- Holds a floor scrubber's squeegee lever in its "down" and "raised" positions. One a machine, 2,000 a year.
- Datum: the lever's pivot axis, square to a flat plastic tank wall with an M10 thread for the pivot screw.
- Two M6 threads in the wall, 40 mm ahead of the axis, 30 and 70 mm below it.
- The lever's tail hangs down from the axis, 8 mm wide and 4.76 mm thick, its near face 12 mm off the wall. It ends 104 mm below the axis.
- Turning the lever 10 degrees to raise the squeegee moves the tail forward by 16 mm, measured 90 mm below the axis.
- To free the tail, the hand tips it 5 mm away from the wall. A spring pushes it back.
- Raised, the squeegee's cable pulls about 90 N at 163 mm from the axis.
- Splashed, knocked by hand.

The tail moves in two directions, along the wall and away from it, so a gate suits it: a slot to travel in, with a notch toward the wall at each end. The spring drops the tail into a notch by itself.

I put the gate in a shelf 90 mm below the axis. The cable's 90 N at 163 mm comes to about 163 N on the tooth between the notches. The tooth is 7 mm wide, about 4 mm long and 3.04 mm thick, and bends at 28 MPa, which leaves room for jolts.

Shelf and back plate are one laser-cut S355 sheet with a single fold, zinc-plated. The back plate also takes the pivot screw, so pivot and gate keep their distance whatever the plastic wall does. Two M6 screws stop it turning. The raised notch is 9.2 mm wide for the 8 mm tail, so it drops in easily.

The part in OpenSCAD (millimetres):

```openscad
/* Lever catch. The origin is on the tank wall, 90 mm straight below the pivot axis,
   halfway through the shelf's thickness; x runs to the rear, y away from the wall, z up. */

$fn = 96;
eps = 0.01;

PLATE = 3.04;
HEAVY = 4.76;
RECESS_Y = 135;
LEVER_Y = 123;
LEVER_TAIL = 90;
LEVER_SWING = 10;
LEVER_SLIDE = 5;
LEVER_TONGUE = 8;

CATCH_BOLTS = [for (z = [30, 70]) [-40, LEVER_TAIL - z]];

y = RECESS_Y - LEVER_Y;
lifted = -LEVER_TAIL * tan(LEVER_SWING);
half = LEVER_TONGUE / 2;

function arc(centre, r, from, to) =
    let (n = $fn / 4)
    [for (i = [0:n]) let (a = from + (to - from) * i / n) centre + r * [cos(a), sin(a)]];

module catch() {
    bend = [2 * PLATE, 1.5 * PLATE];
    translate([-52, 0, 0])
        rotate([90, 0, 90])
            linear_extrude(52 + 15)
                polygon(concat(
                    [[0, LEVER_TAIL + 15]],
                    arc(bend, 2 * PLATE, 180, 270),
                    [[34, -PLATE / 2], [34, PLATE / 2]],
                    arc(bend, PLATE, 270, 180),
                    [[PLATE, LEVER_TAIL + 15]]
                ));
}

module gate() {
    notch = y - 0.3;
    near = y + HEAVY - 0.8;
    far = y + HEAVY + LEVER_SLIDE + 0.5;
    linear_extrude(6, center = true) {
        polygon([
            [lifted - half - 0.6, notch],
            [lifted + half + 0.6, notch],
            [lifted + half + 0.6, y + HEAVY],
            [-half - 0.3, y + HEAVY],
            [-half - 0.3, notch],
            [half, notch],
            [half, far],
            [lifted - half - 0.6, far]
        ]);
        // slot
        translate([lifted - half - 0.6, near])
            square([half - (lifted - half - 0.6), far - near]);
    }
}

module hole(p, d) {
    translate([p[0], -eps, p[1]])
        rotate([-90, 0, 0])
            cylinder(d = d, h = 5 + eps);
}

module lever_catch() {  // carries the lever's pivot, and a gate with a notch at each end
    difference() {
        catch();
        gate();
        for (p = CATCH_BOLTS) hole(p, 6.6);
        hole([0, LEVER_TAIL], 10.2);
    }
}

lever_catch();
```
